On the drone's spray boom, liquid goes from a central manifold out to the nozzles through a pipe that is also the structure. This is the first length on each side.

Measure from the boom's centre. The pipe's inner end stops at 8 mm, in a 12.1 mm bore with an O-ring for 12 mm tube that it has to be pushed through. A hub holds it from 23 to 33 mm, with one M4 screw pressing on it from above and one from below. The outer end stops at 188 mm, in a 12 mm compression fitting.

It carries 1.5 L/min at up to 4.8 bar. What hangs outside the hub bends it by about 6 N·m at a 10 g landing. 200 a year.

The O-ring and the compression fitting both want a smooth 12 mm outside, which drawn tube already has. So I use 6061-T6 tube and only face the ends on the lathe, at 180 mm, the distance between the two stops.

Both ends get a 0.5 mm chamfer outside, so the pipe passes the O-ring without cutting it. It then goes in either way round.

The wall is 2 mm, because two screws press straight on it and a thin wall would dent. Bending is mild: the section has 136 mm³, so 6 N·m gives 44 MPa. The bore left is 8 mm, where 1.5 L/min moves at 0.5 m/s and loses little pressure.

CAD program (CadQuery, mm):

```python
"""Inner bar, along Z; z = 0 is its inner end, 8 mm from the boom's centre."""

import cadquery as cq

LEAD_IN = 0.5  # chamfer outside both ends
BAR_D = 12
INNER_BAR_WALL = 2
BAR_SEAT = 8
NOZZLE_PITCH = 400
HOLDER_STOP = 12

wall = INNER_BAR_WALL
length = NOZZLE_PITCH / 2 - BAR_SEAT - HOLDER_STOP

result = (
    cq.Workplane("XY")
    .circle(BAR_D / 2)
    .extrude(length)
    .faces("<Z or >Z")
    .edges()
    .chamfer(LEAD_IN)
    .cut(cq.Workplane("XY").circle(BAR_D / 2 - wall).extrude(length))
)
```
